- Job: end piece of a chassis arm, to which the foot of a removable bearing frame is fastened.
- Inner neighbour: the sawn end of a 50 x 50 x 3 mm steel tube, part of a weldment.
- Outer neighbour: a 15 mm steel plate with an 18 mm hole on the tube's axis. The plate's inner face is 16 mm beyond the tube's end.
- Only the outside can be reached with a tool once the tube is closed.
- The bearing frame pushes across the joint with up to 5 kN, in any direction.
- Outdoors, in mud. Four per machine, so 40 a year.

No nut can be held inside a closed tube, so the pad itself has to be the nut. It is a 16 mm slice of 50 mm square S235 bar with an M16 thread right through its middle. The square shape covers the tube's end and gives a weld along all four sides.

The joint should hold by friction, so that the screw is not sheared in its 18 mm hole. At a friction of 0.15, 5 kN needs 5 / 0.15 = 33 kN of clamping, which an M16 screw of class 8.8 gives with ease. An M16 x 30 screw through the 15 mm plate leaves 15 mm in the thread, close to one diameter, and does not stand out behind.

Sawing and tapping are all it needs.

The part in CadQuery (millimetres):

```python
"""Outrigger pad."""

import cadquery as cq

SQUARE = 50
PAD_T = 16
PAD_TAP = 16  # thread right through

result = (
    cq.Workplane("XY")
    .rect(SQUARE, SQUARE)
    .circle(PAD_TAP / 2)
    .extrude(PAD_T)
)
```
